Please design the lower half of a toy's gearmotor housing; we need 200,000 a year. Datum: centre of the underside, x toward the output, z up.

Below, it presses onto 4 x 4 studs, 4.85 mm across and 1.7 high, at 8 mm pitch; neighbouring bricks allow 32 x 32 mm. Above, a cover meets it at z 9. The cover has pilot holes for four 1.7 x 16 screws at (±12.6, ±12.6), ending at z 21.5; the heads are 3.2 x 1.4 mm. It also has a 1.25 mm hole at (14.5, 14.5) and a slot of that width at (-14.5, -14.5), both 1.2 deep.

Inside lie a 24.4 mm motor can, axis at z 17.2, and a gear frame 28.2 mm wide with its underside at z 3.25 and its back at x 2.3. The 7 mm output journal leaves through the front at z 9. The output stalls at 0.06 N m. Expect about 85 C near the can then.

The base is both a brick and half a gearbox housing, so it is moulded in ABS like the bricks that it grips. It is 31.8 mm square, with 1.5 mm walls and a 2 mm deep socket with nine tubes below.

The floor's top is at z 3.2. That leaves it 1.2 mm thick, and 1.8 mm of air under the can, whose lowest point is at z 5. The joint at z 9 runs through the output axis, so the journal's opening is an open half-round of 3.7 mm radius and needs no slide.

Solid corners take the screws. Their heads seat at z 4.5 and reach down to 3.1, clear of the studs below, and the tips stop at 20.5, 1 mm short of the pilot holes' ends. Two 1.2 mm pegs locate the cover. A rib on each side wall stands just behind the gear frame and stops it from moving back. The room's other inside corners have a 0.6 mm radius.

The model, in CadQuery:

```python
"""Motor base."""

import math
import cadquery as cq

PITCH = 8
PLATE = 3.2
GAP = 0.1  # each side of a brick
WALL = 1.5
ROOF = 1.2
SOCKET = PLATE - ROOF
TUBE_D, TUBE_BORE = 6.5, 4.6  # under wider bricks
CORNER = ROOF / 2  # the radius of an inside corner between walls
DRAFT = 0.6
LEAN = math.tan(math.radians(DRAFT))
HOLE_Z = 5.8
OUTPUT_Z = PLATE + HOLE_Z
MOTOR_IN = 2 * PITCH - GAP - WALL
SCREW_XY, CORNER_XY, SCREW_SEAT, SCREW_FREE = 12.6, 10.3, 4.5, 2.1
CASE_PEGS, CASE_PEG_D = [(14.5, 14.5), (-14.5, -14.5)], 1.2
CAN_X = 2.3
SOCKET_D = 7


def turned(points):
    """A round body from (radius, height) points."""
    return cq.Workplane("XZ").polyline(points).close().revolve(360, (0, 0, 0), (0, 1, 0))


def placed(body, points):
    """A copy of the body at each point."""
    return cq.Workplane("XY").pushPoints(points).eachpoint(lambda loc: body.val().moved(loc))


def post(d, z0, z1, lean=LEAN):
    """A round post, d across at z0, that narrows toward z1."""
    return turned([(0, z0), (d / 2, z0), (d / 2 - lean * abs(z1 - z0), z1), (0, z1)])


def block(nx, ny, high):
    return cq.Workplane("XY").rect(nx * PITCH - 2 * GAP, ny * PITCH - 2 * GAP).extrude(high, taper=DRAFT)


def underside(nx, ny, deep):
    """The hollow under a brick, less the tubes that grip the studs."""
    grow = LEAN * deep
    tube = turned([(TUBE_BORE / 2, 0), (TUBE_D / 2, 0), (TUBE_D / 2 + grow, deep), (TUBE_BORE / 2 - grow, deep)])
    tubes = cq.Workplane("XY").rarray(PITCH, PITCH, nx - 1, ny - 1).eachpoint(lambda loc: tube.val().moved(loc))
    return (
        cq.Workplane("XY")
        .rect(nx * PITCH - 2 * (GAP + WALL), ny * PITCH - 2 * (GAP + WALL))
        .extrude(deep, taper=DRAFT)
        .cut(tubes)
    )


def motor_corners():
    return [(a * SCREW_XY, b * SCREW_XY) for a in (-1, 1) for b in (-1, 1)]


def hollow_corner(edge):
    """The floor's edges and the upright corners, but not the corners of the screw posts."""
    at = edge.Center()
    return at.z < OUTPUT_Z - GAP and max(abs(at.x), abs(at.y)) > CORNER_XY


def motor_room(z, deep, taper=0.5):
    """The inside of a case half, less its corner posts and the ribs behind the gear frame."""
    top = cq.Workplane("YX", origin=(0, 0, z))  # faces down
    room = (
        top.rect(2 * MOTOR_IN, 2 * CORNER_XY)
        .extrude(deep, taper=taper)
        .union(top.rect(2 * CORNER_XY, 2 * MOTOR_IN).extrude(deep, taper=taper))
        .edges()
        .filter(hollow_corner)
        .fillet(CORNER)
    )
    # the ribs stay square, for the gear frame
    grow = deep * math.tan(math.radians(taper))
    for y in (MOTOR_IN, -MOTOR_IN):
        rib = (
            cq.Workplane("XY", origin=(CAN_X - 0.82, y, z - deep))
            .rect(1.2 + 2 * grow, 3.2 + 2 * grow)
            .extrude(deep, taper=taper)
        )
        room = room.cut(rib)
    socket = cq.Workplane("YZ", origin=(MOTOR_IN - 2, 0, OUTPUT_Z)).circle(SOCKET_D / 2 + 0.2).extrude(4)
    return room.union(socket)


screw = turned([
    (0, 1), (1.72, 1), (1.7, SCREW_SEAT), (SCREW_FREE / 2 + 0.05, SCREW_SEAT), (SCREW_FREE / 2, OUTPUT_Z), (0, OUTPUT_Z)
])

result = (
    block(4, 4, OUTPUT_Z)
    .cut(underside(4, 4, SOCKET))
    .cut(motor_room(OUTPUT_Z, OUTPUT_Z - PLATE))
    .union(placed(post(CASE_PEG_D, OUTPUT_Z, OUTPUT_Z + 1), CASE_PEGS))
    .cut(placed(screw, motor_corners()))
)
```
